- The tilting shell of a drone's main camera, 35 g complete; it turns 119° each way on two pivots.
- Datum (mm): tilt axis along x, y 0 and z 0 on it; view toward −y.
- Camera module, 0.8 W: seats on y 0; barrel 13.6 across at x −2.1; M1.6 screws at (x 4.3, z 7.2) and (−8.5, −7.2); pegs 1.98 across at (4.3, −7.2) and (−8.5, 7.2); body 17 × 18, back to y 6.4.
- Tilt motor: face 16 across at x 17, M1.6 threads at z ±2.8.
- Idler bearing: 9 across, from x −17 to −13; its fixed hub is 16 across, and hollow to let the module's lead into the shell. Stop pin 1.5 at y 6.1, z 0.
- Front: window 15 × 1.2 round the lens axis, in a trim plate (bezel) 27 × 20 × 1.2 with a gate mark on its back at x 9.6, z 0.
- Rear cover: seats on y 8, M1.6 at (±15.1, ±8.6).
- Room: radius 17 about the axis, x within ±19.
- Dusty rooms; 3,000 a year.

Both pivots and the camera's seat must stay true to each other while 0.8 W leaves the module. A plastic shell would hold the heat in, so the body is an aluminium cup, die-cast with its opening to the rear.

Its upper and lower walls are 1.1 to 1.5 mm thick. The sides are about 4 mm, because the bearing is 4 mm wide and sits wholly in the wall. The corners sweep about 15.3 mm, inside the 17 mm allowed.

Four bosses rise to the module's face. Two are tapped, two reamed for its pegs, and all carry its heat forward. The front has a shallow recess for trim plate and window, and a bore 0.1 mm clear of the barrel all round.

Casting cannot hold the pivot fits. Both side seats are milled square at x ±17, 16.5 mm across, to clear the 16 mm motor and hub. The bearing bore is then reamed to 9.02 mm so that the ring can float along the axis.

The part in CadQuery (millimetres):

```python
"""Camera body."""

import math
import cadquery as cq

SIDES = (1, -1)
CAST_DRAFT = 1.5
BEZEL_GATE_X = 9.6
GATE_RELIEF = (3, 0.6)
LUG_X = 24.8
CAM_FRONT = -10.8
CAM_REAR = 8
CAM_FACE, CAM_TAIL, CAM_SEAT_X = (16.8, 11.2), (17.5, 12.3), 17
BEZEL = (13.5, 10)
BEZEL_T = 1.2
LENS_X = -2.1
CAM_SEAT_D = 16.5
CAM_ROOM_X, BARREL_D, BACK_SCREW, ROTOR_SCREW_R = 13, 13.6, (15.1, 8.6), 2.8
SENSOR_BOSS = (6.4, 7.2)
SENSOR_PEG = 2
IDLER_BEARING = (4, 9, 4)
STOP_R = 6.1
STOP_PIN = 1.5
TAP_DRILL = {1.6: 1.25, 2: 1.6, 2.5: 2.05}


def slope(degrees):
    return math.tan(math.radians(degrees))


def centred(half, r, by=0):
    return cq.Sketch().rect(2 * (half[0] + by), 2 * (half[1] + by)).vertices().fillet(r)


def bore(plane, places, d, depth, tap=0, thread=0):
    """Drilled or tapped holes along the plane's normal; depth is that of the full diameter."""
    r = d / 2
    mouth = [(tap / 2, -1), (tap / 2, thread), (r, thread)] if tap else [(r, -1)]
    drill = (
        cq.Workplane("XZ")
        .polyline([(0, -1), *mouth, (r, depth), (0, depth + r * slope(31))])
        .close()
        .revolve(360, (0, 0, 0), (0, 1, 0))
        .val()
    )
    return plane.pushPoints(places).eachpoint(lambda loc: drill.moved(loc), True)


def tapped(plane, places, size, thread):
    """Blind tapped holes."""
    return bore(plane, places, TAP_DRILL[size], thread + 1, size, thread)


BACK_SCREWS = [(s * BACK_SCREW[0], t * BACK_SCREW[1]) for s in SIDES for t in SIDES]
SENSOR_SCREWS, SENSOR_PEGS = (
    [(LENS_X + s * SENSOR_BOSS[0], s * way * SENSOR_BOSS[1]) for s in SIDES] for way in SIDES
)

body = (
    cq.Workplane("XZ", origin=(0, CAM_REAR, 0))
    .placeSketch(
        centred(CAM_TAIL, 3),
        centred(CAM_FACE, 3).moved(cq.Location(cq.Vector(0, 0, CAM_REAR - CAM_FRONT))),
    )
    .loft(ruled=True)
    .faces("<Y")
    .edges()
    .chamfer(0.4)
)

camera_room = (
    cq.Workplane("XZ", origin=(0, CAM_REAR, 0))
    .placeSketch(centred((CAM_ROOM_X + 0.25, CAM_TAIL[1] - 1.5), 1.5))
    .extrude(CAM_REAR - (CAM_FRONT + BEZEL_T + 1.4), taper=2)
)
body = body.cut(camera_room)

# Four bosses carry the camera module and take its heat: two for its screws, two for its pegs
inner, outer = SENSOR_BOSS[1] - 2.1, SENSOR_BOSS[1] + 3.7
for s in SIDES:
    boss = (
        cq.Workplane("ZX", origin=(LENS_X + s * SENSOR_BOSS[0], CAM_FRONT + 2, 0))
        .moveTo(outer, 2.1)
        .lineTo(inner + 2, 2.1)
        .tangentArcPoint((inner, 0.1), relative=False)
        .lineTo(inner, -0.1)
        .tangentArcPoint((inner + 2, -2.1), relative=False)
        .lineTo(outer, -2.1)
        .close()
        .extrude(-(CAM_FRONT + 2), taper=CAST_DRAFT)
    )
    body = body.union(boss).union(boss.mirror("XY"))

bezel_seat = (
    cq.Workplane("XZ", origin=(0, CAM_FRONT + BEZEL_T, 0))
    .placeSketch(centred(BEZEL, 1.6, 0.15))
    .extrude(BEZEL_T)
)
barrel = cq.Workplane("XZ", origin=(LENS_X, 0, 0)).circle((BARREL_D + 0.2) / 2).extrude(-CAM_FRONT)
body = body.cut(bezel_seat).cut(barrel)

# Cored hole behind the bezel's gate mark
gate_relief = (
    cq.Workplane("ZX", origin=(BEZEL_GATE_X, CAM_FRONT + BEZEL_T, 0))
    .circle(GATE_RELIEF[0] / 2)
    .extrude(3 - BEZEL_T, taper=5)
)
body = body.cut(gate_relief)

seat = cq.Workplane("YZ", origin=(CAM_SEAT_X, 0, 0)).circle(CAM_SEAT_D / 2).extrude(LUG_X - CAM_SEAT_X)
body = body.cut(seat).cut(seat.mirror("YZ"))

sensor_face = cq.Workplane("XZ")
back_face = cq.Workplane("XZ", origin=(0, CAM_REAR, 0))
idler_seat = cq.Workplane("YZ", origin=(-CAM_SEAT_X, 0, 0))
rotor_seat = cq.Workplane("ZY", origin=(CAM_SEAT_X, 0, 0))

body = (
    body.cut(tapped(sensor_face, SENSOR_SCREWS, 1.6, 4.6))
    .cut(bore(sensor_face, SENSOR_PEGS, SENSOR_PEG + 0.02, 3.5))
    .cut(bore(idler_seat, [(0, 0)], IDLER_BEARING[1] + 0.02, 6))
    .cut(bore(idler_seat, [(STOP_R, 0)], STOP_PIN, 5))
    .cut(bore(rotor_seat, [(s * ROTOR_SCREW_R, 0) for s in SIDES], 1.8, 5))
    .cut(tapped(back_face, BACK_SCREWS, 1.6, 4.1))
)

result = body
```
